Two hand-wound Tr20x4 lead screws set the height and tilt of a saw blade. Each needs an adjustable end stop on both sides of its travelling nut.

- The stop sits on the Tr20x4 thread and turns with the screw. The travelling nut, 32 mm wide, does not turn and runs up against it.
- It must be settable anywhere on the thread: on the tilt screw 205 mm of travel makes 45°, and the end must be right within 0.1°.
- An operator who winds on hard (100 N on a 54 mm crank, thread efficiency 30%) presses about 2.5 kN on it. It must keep its setting.
- With the travelling nut at its far end, 14 mm of screw is left beyond it.
- It is adjusted inside a cramped cabinet with a hex key, in dust and grease.
- 2400 a year.

One degree of tilt is on average 4.6 mm on the screw, so 0.1° is 0.46 mm, or about a ninth of a turn. A threaded ring that locks in any position meets that easily.

The ring is turned from free-cutting steel and zinc plated. Its 32 mm diameter matches the width of the nut that strikes it. At 10 mm long it holds two and a half turns of thread and leaves 4 mm of the screw's end free. The 4 mm lead is self-locking, so the 2.5 kN cannot drive the ring along; only the rubbing of the nut's face could turn it.

Two M5 cross holes for set screws prevent that. They lie at mid-length, a quarter turn apart, so that one can usually be reached wherever the setting leaves the ring. The wall between thread and rim is 6 mm, which takes a 6 mm long set screw without anything standing out. The rims have 0.5 mm chamfers.

The model, in FreeCAD:

```python
"""Stop nut."""

import FreeCAD as App
import Part
from FreeCAD import Vector

SCREW_D = 20
X, Y = Vector(1, 0, 0), Vector(0, 1, 0)

STOP_NUT_D = 32
STOP_NUT_T = 10


def make_stop_nut():
    nut = Part.makeCylinder(STOP_NUT_D / 2, STOP_NUT_T)
    nut = nut.cut(Part.makeCylinder(SCREW_D / 2, STOP_NUT_T))
    nut = nut.makeChamfer(0.5, [e for e in nut.Edges if isinstance(e.Curve, Part.Circle)])
    centre = Vector(0, 0, STOP_NUT_T / 2)
    holes = [Part.makeCylinder(5 / 2, STOP_NUT_D, centre, way) for way in (Y, -X)]
    return nut.cut(holes)


result = make_stop_nut()
Part.show(result)
```
